A removable plastic panel on a robot's flank is held by one M4 screw near its top. This piece bridges the gap between panel and frame there.

Measured from the panel's inner face:
- The frame's sheet begins 7.2 mm away.
- A skin lies in between, from 4.2 to 7.2 mm. It has a slot 14 mm wide, along which the piece slides 7 mm with the panel.
- On the left flank the screw comes from outside, through the panel, into a nut in the frame.
- On the right flank it comes from inside through the frame, and the panel's outside must stay unbroken. An M4 threaded insert, 5 mm across and 6 mm long, is available.
- The same piece should serve both flanks.
- The screw is tightened to 0.5 N m, about 625 N.
- Rain gets in; 200 a year.

For 200 small pieces a year no mould pays, so they are sintered in PA12, which doesn't mind water.

The piece is 7.2 mm long and fills the gap, so the screw pulls the panel against a firm stop and doesn't bend it. A pad, 20 mm across and 2.5 mm thick, is bonded to the panel's inner face and leaves the outside unbroken. It ends 1.7 mm short of the skin and slides over it. The shank is 12 mm across, with 1 mm of play on each side in the 14 mm slot.

One bore serves both flanks: an M4 screw passes freely on the left, and the insert is melted in on the right. A 5 mm bore would be as wide as the insert, which would find no plastic to melt into and wouldn't hold. So the bore is 4.6 mm: the insert bites 0.2 mm deep all round, and the M4 screw still passes. The clamping force gives 625 / 96 = 6.5 MPa in the shank, which PA12 bears.

The model, in build123d:

```python
"""Panel boss. Bonded under a grey panel; the lock screw draws it against the frame.
z runs outward: the panel's inner face is at z = -2.8, and the frame's sheet begins at z = -10"""

import math
from build123d import *

WALL = 3  # of every vacuum-formed cover
GLUE_GAP = 0.2
HOLLOW_DEPTH = 7
GREY_H = 7
HOOK_PAD = (30, 20, 2.5)
LOCK_D = 12
FRAME_DEPTH = HOLLOW_DEPTH + WALL


def sin(degrees):
    return math.sin(math.radians(degrees))


def tan(degrees):
    return math.tan(math.radians(degrees))


UNDER = (Align.CENTER, Align.CENTER, Align.MAX)


def path(corners, closed=False):
    """Straights and arcs through corners (x, y) or (x, y, radius)."""
    points, runs = [Vector(c[0], c[1]) for c in corners], []
    for k, (corner, point) in enumerate(zip(corners, points)):
        if len(corner) < 3 or not corner[2]:
            runs.append((point,))
            continue
        back, on = (points[k - 1] - point).normalized(), (points[(k + 1) % len(points)] - point).normalized()
        half = back.get_angle(on) / 2
        leg = corner[2] / tan(half)
        runs.append((point + back * leg, point + (back + on).normalized() * (corner[2] / sin(half) - corner[2]), point + on * leg))
    edges = []
    for k, run in enumerate(runs):
        if len(run) == 3:
            edges.append(Edge.make_three_point_arc(*run))
        following = runs[(k + 1) % len(runs)][0]
        if (closed or k + 1 < len(runs)) and (following - run[-1]).length > 1e-4:
            edges.append(Edge.make_line(run[-1], following))
    return Wire(edges)


def outline(corners):
    """The face within corners, looking along +z."""
    area = sum(a[0] * b[1] - a[1] * b[0] for a, b in zip(corners, [*corners[1:], corners[0]]))
    return Face(path(list(corners) if area > 0 else list(corners)[::-1], closed=True))


def turned(corners):
    """The half section of a round piece about z, from corners (radius, z)."""
    return Plane.XZ * outline(corners)


def holes(places, diameter, depth, above=0):
    """In the piece being built: a hole down from each place."""
    with Locations(*(place * Pos(0, 0, above) for place in places)):
        Cylinder(diameter / 2, depth + above, align=UNDER, mode=Mode.SUBTRACT)


PANEL_Z = GLUE_GAP - HOLLOW_DEPTH
PANEL_INSIDE = PANEL_Z + GREY_H - WALL

_, width, pad = HOOK_PAD
with BuildPart() as boss:
    revolve(turned([(0, PANEL_INSIDE), (width / 2, PANEL_INSIDE), (width / 2, PANEL_INSIDE - pad), (LOCK_D / 2, PANEL_INSIDE - pad), (LOCK_D / 2, -FRAME_DEPTH), (0, -FRAME_DEPTH)]), Axis.Z)
    holes([Pos(0, 0, PANEL_INSIDE)], 4.6, FRAME_DEPTH)  # passes an M4 screw, and grips the 5 mm insert

result = boss.part
```
